- Job: the gripping, sealing and flexing body of a vacuum cup on a robot gripper. 200,000 a year.
- Heights below are measured down from the neck's flat top.
- Stem: hollow, 7 mm across, enters from the top. Its flange is 10 mm across and 2 mm thick, with its upper face 5 mm down. A hexagon rests on the neck top.
- Stiff closed ring round the neck: from 2.4 to 5.0 mm down, bore 18 mm, outside 20 mm. The lower 1.3 mm of its bore opens to 19.2 mm. It is pushed on over the neck top and must stay.
- Work: dry sheet or plastic, met by a 34 mm lip at most 30 mm down.
- Motion: shortens 14 mm at -60 kPa, springs back when vented, lands up to 15 degrees askew.
- Load: 27 N at -90 kPa; holds on the stem at 54 N.
- Next cup: 45 mm away, centre to centre.
- Surroundings: -20 to 90 °C, ozone, light oil.

Ozone and oil together point to chloroprene, injection moulded and cured hot. One fold gives the stroke: the rim's underside is 11.2 mm above the work and drops about 10 mm onto the lip, and the sloping upper wall flattens for the rest.

The waist, 19.8 mm inside, passes on π/4 × 19.8² × 0.09 = 27.7 N at -90 kPa. The lower fold wall is 1.2 mm thick and thins to about 0.9 mm near the lip's edge, which lets the lip follow the work. A thick rim, 36 mm across, keeps the fold from being sucked in, and two ribs under it keep the shut fold from sticking.

The throat is 6.5 mm, so it squeezes the stem by 0.25 mm a side. Its square lower edge catches the flange. The ring's groove has an 18.4 mm floor, for grip, under a 19.4 mm head with a rounded top edge that leads the ring on.

Two mould splits form the outside. Their seam stops above the lip's edge, so the sealing face is unbroken.

CAD program (CadQuery, mm):

```python
"""Bellows cup. Heights run up from the lip's plane; the neck's flat top, from which the brief measures down, is at 26.2."""

from math import cos, radians, tan
import cadquery as cq

HEIGHT = 26.2
LIP_D, LIP_EDGE, LIP_ANGLE = 34, 0.7, 30
RIM_D, RIM_Z, RIM_H = 36, 11.2, 3
FOLD_D = 32.5  # where both fold walls leave the rim
FOLD_ANGLE, WAIST_R = 40, 2.5  # lower fold wall and the round of the waist
SHOULDER_D, SHOULDER_Z, SHOULDER_H = 24, 18, 3.2
HEAD_D, HEAD_R = 19.4, 0.6  # the round top edge centres the ring and leads it on
EDGE_R, ROOT_R = 0.3, 0.5
SEAM_W, SEAM_H = 0.25, 0.1  # the line that the mould's two splits leave
MARK_D, MARK_Z, MARK_ANGLE = 1.2, 24.8, 20  # round mould marks on the head, on each side of the seam, which stand out as far as it does
RIB_W, RIB_FOOT, RIB_H, RIB_SUNK = 1, 1.5, 2.5, 0.3  # two ribs under the rim keep the shut fold from sticking to the lip
MOUTH_D, MOUTH_H, MOUTH_R = 8, 1.3, 1
LEAD_H, LEAD_R = 1.6, 2  # a blended cone leads the flange from mouth to throat, which it passes with about 75 N when soaped
THROAT_D = 6.5
THROAT_H = 2  # seals on the stem; its square lower edge holds the flange against over twice the rated pull
RECESS_D, RECESS_R = 10.5, 0.8  # the stem's flange catches here
ROOF_D, ROOF_Z, ROOF_STEP = 18, 18.8, 0.8  # the chamber holds 9.2 cm3, and its roof stays clear of the work
WALL, LIP_LAND = 1.2, 0.6  # lower fold wall, which thins through the waist to the lip's edge; the flat on which the lip stands
UPPER_WALL, UPPER_ANGLE = 1.2, 38  # thickness and slope at the rim; it grows thicker toward the neck
HINGE_R = 2.5  # inside the rim, where the fold hinges; the waist, 19.8 inside, stretches by less than half over the 29.3 here
RING_D = 20
RING_H = 2.6
RING_BORE = 18  # the head stands 0.7 a side over it, and catches on the ring's flat top
RING_GRIP = 0.4  # the groove's floor is moulded so much larger than the bore, and the ring squeezes it
GROOVE_R = 0.2  # in the groove's corners and under the head
RING_Z = SHOULDER_Z + SHOULDER_H
SEAT_D = RING_BORE + RING_GRIP


def meet(a, a_angle, b, b_angle):
    """Where the line through a meets the line through b; points are (r, z), and angles rise outward."""
    m, n = tan(radians(a_angle)), tan(radians(b_angle))
    r = (b[1] - a[1] + m * a[0] - n * b[0]) / (m - n)
    return r, a[1] + m * (r - a[0])


def plumb(wall, angle):
    """The height of a wall that slopes at that angle."""
    return wall / cos(radians(angle))


RIM_TOP, MOUTH_Z = RIM_Z + RIM_H, HEIGHT - MOUTH_H
THROAT_TOP = MOUTH_Z - LEAD_H
THROAT_Z = THROAT_TOP - THROAT_H
FOLD_INSIDE = (FOLD_D / 2, RIM_Z + plumb(WALL, FOLD_ANGLE))
WAIST, WAIST_Z = meet((LIP_D / 2, LIP_EDGE), -LIP_ANGLE, (FOLD_D / 2, RIM_Z), FOLD_ANGLE)
WAIST_INSIDE = meet((LIP_D / 2, LIP_EDGE - plumb(WALL, LIP_ANGLE)), -LIP_ANGLE, FOLD_INSIDE, FOLD_ANGLE)
HINGE = meet((FOLD_D / 2, RIM_TOP - plumb(UPPER_WALL, UPPER_ANGLE)), -UPPER_ANGLE, FOLD_INSIDE, FOLD_ANGLE)
OUTSIDE = [
    (LIP_D / 2, 0, EDGE_R),  # lip
    (LIP_D / 2, LIP_EDGE, ROOT_R),
    (WAIST, WAIST_Z, WAIST_R),  # waist
    (FOLD_D / 2, RIM_Z, ROOT_R),
    (RIM_D / 2, RIM_Z, EDGE_R),  # rim
    (RIM_D / 2, RIM_TOP, EDGE_R),
    (FOLD_D / 2, RIM_TOP, ROOT_R),
    (SHOULDER_D / 2, SHOULDER_Z, ROOT_R),  # shoulder
    (SHOULDER_D / 2, RING_Z, EDGE_R),
    (SEAT_D / 2, RING_Z, GROOVE_R),  # groove for the ring
    (SEAT_D / 2, RING_Z + RING_H, GROOVE_R),
    (HEAD_D / 2, RING_Z + RING_H, GROOVE_R),  # head
    (HEAD_D / 2, HEIGHT, HEAD_R),
]
INSIDE = [
    (MOUTH_D / 2, HEIGHT, EDGE_R),  # mouth
    (MOUTH_D / 2, MOUTH_Z, MOUTH_R),  # lead-in
    (THROAT_D / 2, THROAT_TOP, LEAD_R),  # throat
    (THROAT_D / 2, THROAT_Z, 0),
    (RECESS_D / 2, THROAT_Z, RECESS_R),  # recess
    (RECESS_D / 2, ROOF_Z, ROOT_R),
    (ROOF_D / 2, ROOF_Z, ROOT_R),  # roof of the chamber
    (ROOF_D / 2, ROOF_Z - ROOF_STEP, ROOT_R),
    (*HINGE, HINGE_R),  # fold
    (*WAIST_INSIDE, WAIST_R + WALL),
    (LIP_D / 2 - LIP_LAND, 0, ROOT_R),  # sealing face
]


def half_section(corners):
    """A closed outline through (r, z, radius), rounded at each corner that has a radius."""
    section = cq.Wire.makePolygon([cq.Vector(r, 0, z) for r, z, _ in corners], close=True)
    for r, z, radius in corners:
        if radius:
            corner = cq.Vector(r, 0, z)
            nearest = min(section.Vertices(), key=lambda v: (v.Center() - corner).Length)
            section = section.fillet2D(radius, [nearest])
    return section


def seam_band():
    """A narrow band along the outside, kept off the bore, the ring's groove and the lip's edge."""
    outline = half_section([*OUTSIDE, (0, HEIGHT, 0), (0, 0, 0)])
    left, low = MOUTH_D / 2 + ROOT_R, LIP_EDGE + EDGE_R
    keep = cq.Workplane().box(RIM_D, 2 * SEAM_W, HEIGHT, centered=(False, True, False)).translate((left, 0, low))
    groove = cq.Workplane(origin=(0, 0, RING_Z + RING_H / 2)).box(
        RING_D + 2 * ROOT_R, 2 * SEAM_W, RING_H + 2 * ROOT_R
    )
    return (
        cq.Workplane("XZ")
        .newObject([*outline.offset2D(SEAM_H), *outline.offset2D(-SEAM_H)])
        .toPending()
        .extrude(SEAM_W / 2, both=True)
        .intersect(keep)
        .cut(groove)
    )


def rib_section():
    """A wedge that starts under the rim and runs out into the lower fold wall; its corners lie in the rubber."""
    top = RIM_Z + RIB_SUNK
    toe = FOLD_D / 2 - RIB_H / tan(radians(FOLD_ANGLE))
    return (
        cq.Workplane("YZ")
        .polyline([(toe, top - RIB_H), (FOLD_D / 2 + RIB_FOOT, top), (FOLD_D / 2, top)])
        .close()
    )


wall, seam = half_section(OUTSIDE + INSIDE), seam_band()
rib = rib_section().extrude(RIB_W / 2, both=True)  # in the way that each split draws
mark = cq.Workplane("YZ", origin=(HEAD_D / 2, 0, MARK_Z)).circle(MARK_D / 2).extrude(SEAM_H, both=True)

# lip, fold, rim and neck in one
cup = cq.Workplane("XZ").newObject([wall]).toPending().revolve(360, (0, 0, 0), (0, 1, 0))
for side in (0, 180):
    cup = cup.union(seam.rotate((0, 0, 0), (0, 0, 1), side))
    cup = cup.union(rib.rotate((0, 0, 0), (0, 0, 1), side))
    for turn in (side - MARK_ANGLE, side + MARK_ANGLE):
        cup = cup.union(mark.rotate((0, 0, 0), (0, 0, 1), turn))

result = cup
```
